What closes the underside of our robot's head also has to carry its exhaust fan. Guests see it from below; it should be glossy black. Five a year.

The head slopes down from the column at 26.5 degrees. Datum: the head's lower face where it meets the inside corner, on the centre line; s runs down the slope.

- Side edges: 420 mm apart at s = 0 and 362 mm at s = 329.
- M4 threads in both sides at s = 63, 143, 223 and 303. They lie 191.5 mm from the centre at the first and 170 mm at the last, in line.
- A control housing begins at s = 331.
- The inside corner has a radius of 12 mm. Round the corner, the column's panel leans 9 degrees from upright, and its top edge is 13 mm below the corner's curve. That panel must stay short, so that it can tip out under the head.
- Fan: 80 mm square, 25 mm thick, with a 32 mm hub flush with its face, holes on a 71.5 mm square, centred at s = 100, above the panel. It blows 30 m³/h downward, about 17 K warmer than the room.

The column's panel stops short, so this one has to come round the corner to meet it. I cut 4 mm black acrylic by laser and bend one lip hot over a form. The inside radius is 12 mm. The lip then runs 12.5 mm down the column and leaves a 0.5 mm seam.

The sloping part is 329 mm long and tapers with the head, about 0.7 mm clear of each side edge.

Eight 5.5 mm holes take the M4 screws. Acrylic grows by roughly 0.07 mm per metre and kelvin. Over the widest pair, 383 mm apart, 17 K make about 0.45 mm, which the holes allow.

Under the fan are eight slots, 5 mm wide at 9 mm pitch, cut to the fan's round opening. They open about 2,450 mm², but the fan's hub covers some 470 of that. About 1,980 mm² stay free, so 30 m³/h pass at 4.2 m/s. The fan bolts through four 4.5 mm holes.

CAD program (CadQuery, mm):

```python
"""Under panel. Its origin is the brief's datum, with x up the slope (x = -s) and z into the head.

The arm is the sloping head, the throat its inside corner, and the inner panel the column's panel.
"""

import math
import cadquery as cq

SIDE_X, TAPER = 201, 5.7
BEND = (98, 1075)
THROAT_R = 12
ARM_SLOPE, COLUMN_LEAN = 26.5, 9
PANEL_T = 4
UNDER_SCREWS = [-63 - 80 * k for k in range(4)]
PANEL_SCREW_W = -13
UNDER_END = -329
INNER_TOP, PANEL_SEAM = -13, 0.5  # the under panel comes round the throat, so the inner panel is short enough to tip out under the head
PANEL_HOLE = 5.5  # for M4, with room for the acrylic to grow
FAN = 80
FAN_AT = (0, -100)
FAN_SCREWS = 71.5
GRILLE_SLOT, GRILLE_PITCH, GRILLE_SLOTS = 5, 9, 8
CLEARANCE = {3: 3.4, 4: 4.5, 5: 5.5, 6: 6.6, 8: 9}


def sin(angle):
    return math.sin(math.radians(angle))


def cos(angle):
    return math.cos(math.radians(angle))


def tan(angle):
    return math.tan(math.radians(angle))


def polar(centre, radius, angle):
    return (centre[0] + radius * cos(angle), centre[1] + radius * sin(angle))


def grid(across, along, at=(0, 0)):
    """The corners of a hole pattern; a pair if one of its sides is 0."""
    return sorted({(at[0] + i * across / 2, at[1] + k * along / 2) for i in (-1, 1) for k in (-1, 1)})


def half_width(y, w=0):
    """How far from the middle a side's plane lies."""
    return SIDE_X + y * tan(TAPER) + w / cos(TAPER)


def slope_plane(y, z, angle):
    """A plane across the robot whose y axis rises at this angle toward the column."""
    return cq.Plane(origin=(0, y, z), xDir=(1, 0, 0), normal=(0, -sin(angle), cos(angle)))


def throat_plane(angle, slope):
    """The face of a panel that runs from one side edge to the other."""
    u, v = polar(BEND, THROAT_R, angle)
    return slope_plane(u * cos(TAPER), v, math.degrees(math.atan2(sin(slope), cos(slope) * cos(TAPER))))


INNER = throat_plane(COLUMN_LEAN, 90 + COLUMN_LEAN)  # z out of the column, under the head
UNDER = throat_plane(90 + ARM_SLOPE, ARM_SLOPE)  # z into the head


def panel_half_width(plane, y, w):
    """Half a panel's width at y in its plane, to the sides' planes w."""
    return half_width(plane.toWorldCoords((0, y, 0)).y, w)


def panel_screws(plane, rows, s):
    """Where a panel's screws stand on one side, in its plane."""
    return [(s * panel_half_width(plane, y, PANEL_SCREW_W), y) for y in rows]


def under_panel_line():
    """The middle of the sheet: up the arm, round the throat and down to the inner panel."""
    end, beyond = (UNDER.toLocalCoords(INNER.toWorldCoords((0, y, -PANEL_T / 2))) for y in (INNER_TOP + PANEL_SEAM, 0))
    knee = end.y + (beyond.y - end.y) * (PANEL_T / 2 - end.z) / (beyond.z - end.z)
    return [(UNDER_END, PANEL_T / 2), (knee, PANEL_T / 2), (end.y, end.z)]


def bent(line, bend_start, turn, width):
    """Sheet along a middle line that turns down round the throat."""
    centre = (bend_start, -THROAT_R)
    outer_r = THROAT_R + PANEL_T
    across = 90 - turn
    return (
        cq.Workplane("XZ")
        .moveTo(line[0][0], 0)
        .lineTo(bend_start, 0)
        .threePointArc(polar(centre, THROAT_R, 90 - turn / 2), polar(centre, THROAT_R, across))
        .lineTo(*polar(line[2], -PANEL_T / 2, across))
        .lineTo(*polar(line[2], PANEL_T / 2, across))
        .lineTo(*polar(centre, outer_r, across))
        .threePointArc(polar(centre, outer_r, 90 - turn / 2), (bend_start, PANEL_T))
        .lineTo(line[0][0], PANEL_T)
        .close()
        .extrude(width / 2, both=True)
    )


line = under_panel_line()
turn = math.degrees(math.atan2(line[1][1] - line[2][1], line[2][0] - line[1][0]))
bend_start = line[1][0] - (THROAT_R + PANEL_T / 2) * tan(turn / 2)

lip = panel_half_width(UNDER, bend_start, -0.7)
side = [
    (panel_half_width(UNDER, UNDER_END, -0.7), UNDER_END),
    (lip, bend_start),
    (lip, bend_start + 2 * THROAT_R),  # the lip
]

panel = (
    cq.Workplane(cq.Plane(origin=(0, 0, 0), xDir=(0, -1, 0), normal=(0, 0, 1)))
    .polyline([*side, *((-x, y) for x, y in side[::-1])])
    .close()
    .extrude(40, both=True)
    .intersect(bent(line, bend_start, turn, 500))
    .pushPoints([p for s in (1, -1) for p in panel_screws(UNDER, UNDER_SCREWS, s)])
    .circle(PANEL_HOLE / 2)
    .cutBlind(PANEL_T)
    .pushPoints(grid(FAN_SCREWS, FAN_SCREWS, FAN_AT))
    .circle(CLEARANCE[4] / 2)
    .cutBlind(PANEL_T)
)
for y in ((k - (GRILLE_SLOTS - 1) / 2) * GRILLE_PITCH for k in range(GRILLE_SLOTS)):  # the warm air leaves here
    panel = (
        panel.pushPoints([(FAN_AT[0], FAN_AT[1] + y)])
        .slot2D(round(2 * math.sqrt((FAN / 2 - 2) ** 2 - y ** 2)), GRILLE_SLOT)
        .cutBlind(PANEL_T)
    )

result = panel
```
